A plastic cap closes the electronics room of a robot's wrist joint, and this part seals it against workshop dust and splashes to IP54. The housing is a cylinder 75 mm in diameter with a 3 mm wall, cut off by a flat plane that slopes at 20°, so its rim is an ellipse; when the cap's three M3 screws are tight, 1.35 mm remains between rim and cap, measured square to the rim. Technicians take the cap off for service and put it back, and the part must not get lost or fall into the electronics meanwhile; the yearly need is 4,500.

The sloping rim is still a flat face, so a flat ring seals it and no moulded shape is needed. I cut it from closed-cell EPDM sponge on a steel-rule die. Closed cells keep water from soaking through, and sponge closes up under the small force of three M3 screws.

The outline follows the rim: 75 mm one way and 75 / cos 20° = 79.8 mm the other. The ring is 3.1 mm wide at its narrowest, enough to cover the 3 mm wall.

The sheet is 2 mm thick and is squeezed to 1.35 mm, by about a third. That takes up unevenness in the moulded cap.

The side toward the cap is self-adhesive, so the gasket comes away with the cap and returns to the same place.

CAD program (FreeCAD, mm):

```python
"""Small gasket."""

from math import cos, radians
import FreeCAD as App
import Part
from FreeCAD import Vector

r = 37.5
RIM_SLOPE = 20
GASKET = 2
GASKET_WIDTH = 3.1


def oval(r):
    edge = Part.Ellipse(Vector(0, 0, 0), r / cos(radians(RIM_SLOPE)), r).toShape()
    return Part.Face(Part.Wire([edge])).extrude(Vector(0, 0, GASKET))


piece = oval(r).cut(oval(r - GASKET_WIDTH))

result = piece
Part.show(result)
```
